- Takes the end thrust of a hand-cranked worm shaft, one at each end of the iron sleeve that the shaft turns in.
- Shaft: 11.97 mm journal. On one side an 18 mm steel shoulder stands 2 mm from the sleeve's end; on the other, a lock nut closes the gap.
- Sleeve: the flat on its end face reaches about 10 mm from the shaft's axis where it is narrowest; the bore's mouth is 13 mm wide.
- Thrust up to 700 N either way (25 N·m at the table, over the worm wheel's 36 mm pitch radius), at hand speed, with grease or oil.
- 3,000 a year.

Steel would otherwise rub on iron under 700 N, so a loose bronze ring goes between them. It can slip on either face, and it is cheap to replace when worn.

The ring is 2 mm thick to fill the gap at the shoulder. Its 20 mm outside diameter matches the sleeve's flat at its narrowest. The 12.2 mm bore lets it float on the journal without binding.

The shoulder is the smaller face: π/4 x (18² - 12.2²) = 138 mm², so the pressure is 700/138 = 5.1 MPa, low for tin bronze. Rings are turned and parted from bar, then faced to thickness, as their thickness places the worm along its axis.

The part in OpenSCAD (millimetres):

```openscad
// Thrust spacer.

$fn = 96;

EDGE = 0.5;
JOURNAL_D = 12;
SPACER_D = 20;
SPACER_H = 2;
SPACER_BORE = JOURNAL_D + 0.2;

// A ring with its upper outer rim chamfered.
module ring(d, hole, height) {
    rotate_extrude()
        polygon([
            [hole / 2, 0],
            [d / 2, 0],
            [d / 2, height - EDGE],
            [d / 2 - EDGE, height],
            [hole / 2, height]
        ]);
}

ring(SPACER_D, SPACER_BORE, SPACER_H);
```
